A table-top robot arm needs a base that carries its shoulder plate, 170 mm wide, 360 mm above the table; from the shoulder's axis at table level, x to the rear, the table has M14 threads at (±100, ±100) and 8 mm dowels at (0, ±100), and the plate takes M8 screws at (-91, ±36), (-32, ±76), (49, ±76), (127, ±76) and 6 mm dowels at (8, ±76). On the plane x = 140 sit a cable neck, with M6 screws at y ±27, z 281 and 343 and cables passing between them, and a closing plate with M4 screws at y ±78, z 40, 127, 200, 248 and 333, behind which the shoulder motor, 174 tall with a 132 mm flange, must come out. The neck's M5 earth screw, at y 9, z 298, ends 0.2 mm past that plane, and the base takes an M5 screw for its own earth wire, within reach through the rear opening. The arm tilts the top with up to 536 N m and its drive twists it with up to 395 N m, indoors, and 1,500 are needed a year.

The base has to be a stiff hollow column with a large rear opening. At 1,500 a year a sand casting in A356 does that in one piece. It is cast on its side round one core, so foot and front have draft toward the middle plane, and table, plate and rear faces carry 3 mm of stock for milling.

The walls are 8 mm. Beside the opening the section modulus is about 217,000 mm³, so 536 N m gives 2.5 MPa. The twist of 395 N m pushes the two side walls, 162 mm apart, opposite ways with 2,440 N each. Over the opening's 232 mm that bends each wall with 283 N m at its ends; 8 x 196 mm has 51,200 mm³, so this adds 5.5 MPa. Casting and stiffness set the wall, not strength. At the top the wall grows to 17 mm, which puts the M8 threads, 17 deep, in its middle.

The foot is 230 mm wide and 20 thick at its edges, so the M14 bolts stand outside the column, where a spanner reaches them. The rear opening is 138 x 232 mm and passes the motor with its flange. A smaller opening above it, 40 x 43, lets the cables into the neck. The outside is painted.

The model, in CadQuery:

```python
"""Base."""

import math
import cadquery as cq

PITCH = {3: 0.5, 4: 0.7, 5: 0.8, 6: 1, 8: 1.25, 10: 1.5}
TAP_DRILL = {3: 2.5, 4: 3.3, 5: 4.2, 6: 5, 8: 6.8, 10: 8.5}
LEAD_IN = 0.5
DOWEL_PRESS = 0.02
STOCK = 3
FOOT_FRONT, FOOT_REAR, FOOT_HALF, FOOT_T, FOOT_BEVEL = -120, 143, 115, 20, 10
FOOT_BLEND = [(20, 5), (23, 1.5), (28, 0)]  # (z, flare) where the column meets the foot
FOOT_CROWN, FRONT_CROWN = 2.2, 0.9  # draft of foot and front toward the parting at y = 0
ANCHORS = [(x, y) for x in (-100, 100) for y in (-100, 100)]
ANCHOR_HOLE, ANCHOR_SEAT, ANCHOR_SEAT_Z = 16, 26, 19.5
TABLE_DOWELS, TABLE_DOWEL_D = [(0, -100), (0, 100)], 8
COLUMN_FRONT, COLUMN_CORNER, COLUMN_REAR, COLUMN_TOP = -100, -56, 140, 360
COLUMN_HALF, COLUMN_FLAT = 85, 45
REAR_FACE_Z = 22.5  # the seat of rear plate and gooseneck
COLUMN_WALL, COLUMN_FLOOR, COLUMN_RIM, COLUMN_RIM_Z = 8, 16, 17, 332
HATCH_HALF, HATCH_Z = 69, (30, 262)  # the opening behind the rear plate, wider than the shoulder's motor flange
DUCT_HALF, DUCT_Z = 20, (304, 347)  # the way into the gooseneck
BASE_EARTH, BASE_EARTH_X, EARTH_SEAT = (-60, 38), 118, 12  # a milled seat on a lug inside the hatch
TOP_SCREWS = [(x, s * y) for x, y in [(-91, 36), (-32, 76), (49, 76), (127, 76)] for s in (-1, 1)]
BASE_THREAD_DEPTH = {8: 17, 6: 12, 5: 10, 4: 10}
TOP_DOWELS, TOP_DOWEL_D, TOP_DOWEL_L = [(8, -76), (8, 76)], 6, 20
REAR_SCREWS = [(s * 78, z) for z in (40, 127, 200, 248, 333) for s in (-1, 1)]
NECK_EARTH = (9, 298)
EARTH_RELIEF, EARTH_RELIEF_DEEP = 7, 2.5  # in the base, under the tip of the gooseneck's earth screw
NECK_SCREWS = [(s * 27, z) for z in (281, 343) for s in (-1, 1)]
TAG_L = 16


def tan(angle):
    return math.tan(math.radians(angle))


def drilled(body, face, points, d, deep):
    return body.copyWorkplane(face).pushPoints(points).circle(d / 2).cutBlind(-deep)


def drill_depth(size, deep):
    return deep + 2.5 * PITCH[size]


def tapped(body, face, points, size, deep):
    """Blind threads, with the tap drill's run-out under them."""
    body = drilled(body, face, points, TAP_DRILL[size], drill_depth(size, deep))
    return drilled(body, face, points, size, deep)


def lead_in(body, face, points, d):
    cone = cq.Solid.makeCone(d / 2, d / 2 + LEAD_IN, LEAD_IN, cq.Vector(0, 0, -LEAD_IN))
    return body.copyWorkplane(face).pushPoints(points).cutEach(lambda at: cone.moved(at), True)


def both_sides(half):
    """Corners of a whole outline from those on one side of the u axis."""
    return [*half, *[(u, -v) for u, v in reversed(half) if v]]


def oblong(x, length, y0, y1, z0, z1):
    """A block that starts at x and runs along the x axis."""
    return (
        cq.Workplane("YZ", origin=(x, 0, 0))
        .center((y0 + y1) / 2, (z0 + z1) / 2)
        .rect(y1 - y0, z1 - z0)
        .extrude(length)
    )


def level(z):
    return cq.Workplane("XY", origin=(0, 0, z))


def section(corners, z):
    return cq.Wire.makePolygon([cq.Vector(x, y, z) for x, y in corners], close=True)


UNDERSIDE = cq.Workplane(cq.Plane((0, 0, 0), (1, 0, 0), (0, 0, -1)))
TOP = level(COLUMN_TOP)
REAR = cq.Workplane("YZ", origin=(COLUMN_REAR, 0, 0))
BASE_TAG = cq.Workplane(cq.Plane((BASE_EARTH_X, *BASE_EARTH), (0, 0, 1), (1, 0, 0)))


def column_corners(inset=0.0):
    slant = inset * tan(22.5)
    return both_sides([
        (COLUMN_FRONT + inset, COLUMN_FLAT - slant),
        (COLUMN_CORNER + slant, COLUMN_HALF - inset),
        (COLUMN_REAR - inset, COLUMN_HALF - inset),
    ])


def foot_corners():
    front = FOOT_FRONT - 1
    return both_sides([
        (front, 0),
        (front + FOOT_CROWN, FOOT_HALF - FOOT_BEVEL),
        (front + FOOT_CROWN + FOOT_BEVEL, FOOT_HALF),
        (FOOT_REAR, FOOT_HALF),
        (FOOT_REAR + FOOT_CROWN, 0),
    ])


def column_section(z, flare):
    half = [
        (COLUMN_FRONT - FRONT_CROWN - flare, 0),
        (COLUMN_FRONT - flare, COLUMN_FLAT + 0.45 * flare),
        (COLUMN_CORNER - 0.395 * flare, COLUMN_HALF + flare),
        (COLUMN_REAR + STOCK, COLUMN_HALF + flare),
    ]
    return section(both_sides(half), z)


def room_section(z, inset):
    wire = section(column_corners(inset), z)
    return wire.fillet2D(12, wire.Vertices())


def base_body():
    """The base before its core is taken out: parted at y = 0, with stock on the rear face."""
    crowned = (
        cq.Workplane("YZ")
        .polyline([(-FOOT_HALF, 0), (FOOT_HALF, 0), (FOOT_HALF, FOOT_T), (0, FOOT_T + FOOT_CROWN), (-FOOT_HALF, FOOT_T)])
        .close()
        .extrude(200, both=True)
    )
    foot = (
        cq.Workplane("XY")
        .polyline(foot_corners())
        .close()
        .extrude(2 * FOOT_T)
        .edges("|Z")
        .filter(lambda edge: abs(edge.Center().x - FOOT_REAR) < 0.1)
        .fillet(4)
        .intersect(crowned)
    )
    column = cq.Solid.makeLoft([column_section(z, flare) for z, flare in [*FOOT_BLEND, (COLUMN_TOP, 0)]], True)
    return foot.union(cq.Workplane(obj=column))


def base_room():
    """What the base's core leaves free."""
    walls = [
        (COLUMN_FLOOR, COLUMN_WALL + 5),
        (COLUMN_FLOOR + 5, COLUMN_WALL),
        (COLUMN_RIM_Z - 25, COLUMN_WALL),
        (COLUMN_RIM_Z, COLUMN_RIM),
        (COLUMN_TOP + 10, COLUMN_RIM),
    ]
    room = cq.Workplane(obj=cq.Solid.makeLoft([room_section(z, inset) for z, inset in walls], True))
    for half, (z0, z1) in ((HATCH_HALF, HATCH_Z), (DUCT_HALF, DUCT_Z)):
        room = room.union(oblong(COLUMN_REAR - 25, 35, -half, half, z0, z1).edges("|X").fillet(8))
    lug = oblong(BASE_EARTH_X + STOCK, -18, -COLUMN_HALF, BASE_EARTH[0] + 9, 0, BASE_EARTH[1] + 9)
    return room.cut(lug.edges("|X").fillet(3))  # the earth's lug


base = base_body().cut(base_room())
base = base.cut(oblong(COLUMN_REAR, 10, -FOOT_HALF, FOOT_HALF, REAR_FACE_Z, 400))
base = drilled(base, level(ANCHOR_SEAT_Z + 5), ANCHORS, ANCHOR_SEAT, 5)
base = drilled(base, level(FOOT_T), ANCHORS, ANCHOR_HOLE, FOOT_T)
base = drilled(base, UNDERSIDE, TABLE_DOWELS, TABLE_DOWEL_D, FOOT_T + 2)
base = lead_in(base, UNDERSIDE, TABLE_DOWELS, TABLE_DOWEL_D)
base = tapped(base, TOP, TOP_SCREWS, 8, BASE_THREAD_DEPTH[8])
base = drilled(base, TOP, TOP_DOWELS, TOP_DOWEL_D - DOWEL_PRESS, TOP_DOWEL_L / 2)
base = drilled(base, TOP, TOP_DOWELS, TOP_DOWEL_D - 0.2, TOP_DOWEL_L / 2 + 1)
base = lead_in(base, TOP, TOP_DOWELS, TOP_DOWEL_D - DOWEL_PRESS)
# A bright face for a ring terminal, milled out along the way that the terminal points.
base = (
    base.copyWorkplane(BASE_TAG)
    .center(TAG_L / 2, 0)
    .slot2D(TAG_L + EARTH_SEAT, EARTH_SEAT)
    .cutBlind(STOCK + 1)
)
base = tapped(base, BASE_TAG, [(0, 0)], 5, BASE_THREAD_DEPTH[5])
base = tapped(base, REAR, REAR_SCREWS, 4, BASE_THREAD_DEPTH[4])
base = tapped(base, REAR, NECK_SCREWS[2:], 6, BASE_THREAD_DEPTH[6])
base = drilled(base, REAR, NECK_SCREWS[:2], 6, COLUMN_WALL)
base = drilled(base, REAR, [NECK_EARTH], EARTH_RELIEF, EARTH_RELIEF_DEEP)

result = base
```
